Design the outlet grille in the lid of a pool cleaning robot. The pump's water leaves upward through it.

1. The lid's opening is 47.6 mm long, 83.6 mm wide at its front and 77.6 mm at its rear. Its corners are rounded to 7.3 mm. It narrows upward by 1 degree a side.
2. Datum: the lid's seat, which faces down round the opening. The lid's visible top lies 13.7 mm above it in front and 9.3 mm at the rear; finish flush.
3. A flat plate closes the duct 18.5 mm below the seat. It is screwed on after the grille. The duct is 89 mm wide inside.
4. Flow 15 m3/h. A blocked grille sees 0.05 bar from below.
5. Slots under 6 mm, to keep fingers out.
6. Sun, chlorine; visible from above.
7. 60,000 a year, with no fasteners of its own.

Pressure pushes this piece up and hands push it down, so I trap it between the two neighbours. A flange 2 mm wide and 2 mm thick bears up against the lid's seat. The worst push is 0.005 MPa x 80 x 47 mm = 19 N. Two legs, each 2.4 x 26 mm at the root, reach down to the plate and hold it there once that is screwed on.

The body clears the opening by 0.3 mm a side and has the same 1 degree of draft. Its top is cut to the lid's slope. Six slots of about 5 mm lie across it, with bars about 2 mm wide between them. That leaves some 2,200 mm2 open, so the water leaves at 1.9 m/s. The bars are 5 mm deep, which makes them stiff over their length of 73 mm.

It is injection moulded in ASA for the sun. The core rises through the slots and shuts on the cavity, so the tool needs no slides.

The part in CadQuery (millimetres):

```python
"""Grille, drawn in its place in the robot: the lid's seat lies at z = 243, z points up and the front is toward -y."""

import math
import cadquery as cq

DRAFT = 1
DUCT_Z = 224.5
GRILLE, GRILLE_TAPER, GRILLE_Y, GRILLE_SLOTS, GRILLE_SEAT = (80, 47), 3.6, 273, 6, 243


def under(curve, drop=0.0):
    """All that lies below a side line of (y, z)."""
    line = [(y, z - drop) for y, z in curve]
    return cq.Workplane("YZ").polyline([*line, (curve[-1][0], 0), (curve[0][0], 0)]).close().extrude(300, both=True)


def grille_half(y):
    return GRILLE[0] / 2 + (GRILLE_Y - y) * math.tan(math.radians(GRILLE_TAPER))


def grille_plan(inset=0.0):
    """The grille's rounded outline, moved in by inset."""
    front, back = GRILLE_Y - GRILLE[1] / 2 + inset, GRILLE_Y + GRILLE[1] / 2 - inset
    side = inset / math.cos(math.radians(GRILLE_TAPER))
    a, b = grille_half(front) - side, grille_half(back) - side
    corners = [(-a, front), (a, front), (b, back), (-b, back), (-a, front)]
    return cq.Sketch().polygon(corners).vertices().fillet(7 - inset)


def level(z):
    return cq.Workplane("XY", origin=(0, 0, z))


GRILLE_TOP = [(230, 258.6), (320, 250)]

pitch = (GRILLE[1] - 4) / GRILLE_SLOTS
slots = [GRILLE_Y + (k - (GRILLE_SLOTS - 1) / 2) * pitch for k in range(GRILLE_SLOTS)]

grille = level(GRILLE_SEAT).placeSketch(grille_plan()).extrude(262 - GRILLE_SEAT, taper=DRAFT).intersect(under(GRILLE_TOP))
grille = grille.union(level(GRILLE_SEAT - 2).placeSketch(grille_plan(-2)).extrude(2))

hollow = level(GRILLE_SEAT - 3).placeSketch(grille_plan(2)).extrude(261 - (GRILLE_SEAT - 3), taper=DRAFT)
grille = grille.cut(hollow.intersect(under(GRILLE_TOP, 5)))

for y in slots:
    slot = cq.Sketch().rect(2 * grille_half(y) - 7 + 0.2, pitch - 2 + 0.2).vertices().fillet(2.2 + 0.1)
    grille = grille.cut(
        cq.Workplane("XY", origin=(0, y, GRILLE_SEAT)).placeSketch(slot).extrude(262 - GRILLE_SEAT, taper=DRAFT)
    )

# legs that stand on the inner plate
turn = math.radians(GRILLE_TAPER)
leg_plane = cq.Plane(
    origin=(GRILLE[0] / 2, GRILLE_Y, GRILLE_SEAT - 1),
    xDir=(math.cos(turn), math.sin(turn), 0),
    normal=(0, 0, -1),
)
leg = cq.Workplane(leg_plane).rect(2.4, 26).extrude(GRILLE_SEAT - 1 - DUCT_Z, taper=DRAFT)
grille = grille.union(leg).union(leg.mirror("YZ"))

result = grille
```
